One person sets the height of our pipe stands by hand, turning a nut on each post. This part is the handle on that nut.

The nut's axis is upright. Above its hexagon, 60 mm across flats, it has a round neck 50 mm in diameter, and your part sits there on top of the hexagon. Full lift takes 51 turns, and trimming with the pipe on takes 24 N m. I want that within reach of one hand, at about 150 N.

Room is tight. When the beam is down and tilted, its underside comes to 20 mm above the hexagon's top. In the worst carrier position a motor stands about 164 mm from the nut's axis, and 3 mm nearer with the beam askew. The shop is dusty and people wear gloves. Quantity: 1,200 a year.

Arm length sets the effort, and the motor limits the arm. At 158 mm, the tip still passes the motor by about 6 mm, or 3 mm with the beam askew. That is close enough to pinch fingers, so the manual has to name a safe carrier position for setting the height. With the pipe on, the carriers can't be moved, so the manual must also say to push only on the side away from the motor, and to let go before the arm comes round to it.

The star alone misses the 150 N. A hand's push centres about 40 mm in from the tip, so trimming takes 24 / 0.118 = 203 N, about 50 N too much. So I ask the set's designer for a loose piece of 40 x 20 x 2 mm tube, 150 mm long, that slips about 60 mm over an arm for trimming. It puts the middle of the hand 200 mm from the nut's axis, where 24 N m takes 24 / 0.2 = 120 N. It too is used only on the side away from the motor, and comes off before full turns. The arms suit it: 60 mm in from the tip they are just under 36 mm wide, which is the tube's inside width.

Three arms bring a fresh one to the hand every third of a turn, which matters over 51 turns. They taper to 22 mm at the tips, whose corners are rounded to 6 mm for the hand. Between the arms, 30 mm radii leave about 9 mm of metal round the bore.

The star is one flat piece of 10 mm S235, laser-cut and welded to the nut. Lying on the hexagon, it leaves 10 mm under the tilted beam. The 50.3 mm bore slips over the neck and centres the star for welding.

CAD program (build123d, mm):

```python
"""Star, from the middle of its thickness; the top of the nut's hexagon is at z = -5."""

from build123d import *

THICK_PLATE = 10
NUT_NECK = 50
STAR_R, STAR_ROOT, STAR_TIP, STAR_BLEND, STAR_CORNER, STAR_BORE = 158, 58, 22, 30, 6, NUT_NECK + 0.3  # the taper lets a loose 40 x 20 x 2 tube 60 over an arm

with BuildPart() as star:
    with BuildSketch() as outline:
        with PolarLocations(0, 3):
            Polygon((0, -STAR_ROOT / 2), (STAR_R, -STAR_TIP / 2), (STAR_R, STAR_TIP / 2), (0, STAR_ROOT / 2), align=None)
        fillet(outline.vertices().sort_by_distance((0, 0, 0))[:3], STAR_BLEND)
        fillet(outline.vertices().sort_by_distance((0, 0, 0))[-6:], STAR_CORNER)
        Circle(STAR_BORE / 2, mode=Mode.SUBTRACT)
    extrude(amount=THICK_PLATE / 2, both=True)

result = star.part
```
